Whoever cleans this centrifuge takes its rotor off, and this part is all that clamps the rotor on its shaft.

Datum: the flat seat in the rotor's hub.
- The shaft has an M8 thread that ends 8 mm above the seat.
- The seat is aluminium, with a 12 mm hole round the shaft, in a well 22 mm across and 6 mm deep.
- Swinging tube carriers come within 19 mm of the axis.
- It is tightened to 5 N·m with a common tool, and mustn't dent the seat over years of use.
- It is wiped with ethanol and may go through the autoclave at 121 °C with the rotor.

One for each machine, 3,000 a year.

Five newton metres on an M8 thread clamp with roughly 5 / (0.2 × 0.008) = 3.1 kN. A plain 13 mm hexagon with chamfered corners would bear on only a thin ring round the 12 mm hole, about 20 mm², and press the aluminium with some 160 MPa at every tightening. So the nut has a flange 19 mm across and 4 mm thick. That gives 170 mm² and 18 MPa, and still drops freely into the 22 mm well.

Above the flange is a 13 mm hexagon for an ordinary socket. The nut is 12 mm high, so most of the hexagon stands out of the well, where a socket reaches it. The shaft fills the lower 8 mm of thread, over six turns. The corners are chamfered to guide the socket.

It is turned from 303 stainless, which cuts well and stands ethanol and steam, and the hexagon is milled.

CAD program (CadQuery, mm):

```python
"""Rotor nut."""

import math

import cadquery as cq

SHAFT_THREAD = 8
NUT_D = 19
NUT_FLANGE = 4
NUT_AF = 13
NUT_H = 12
NUT_CHAMFER = 3.5

# Conical chamfer on the corners of the hexagon
chamfer_cutter = (
    cq.Workplane("XZ")
    .polyline([(NUT_D / 2 - NUT_CHAMFER, NUT_H), (NUT_D / 2, NUT_H), (NUT_D / 2, NUT_H - NUT_CHAMFER)])
    .close()
    .revolve(360, (0, 0, 0), (0, 1, 0))
)

nut = (
    cq.Workplane("XY")
    .circle(NUT_D / 2)
    .extrude(NUT_FLANGE)
    .faces(">Z")
    .workplane()
    .polygon(6, NUT_AF / math.cos(math.pi / 6))
    .extrude(NUT_H - NUT_FLANGE)
    .cut(chamfer_cutter)
    .faces(">Z")
    .workplane()
    .hole(SHAFT_THREAD)
)

result = nut
```
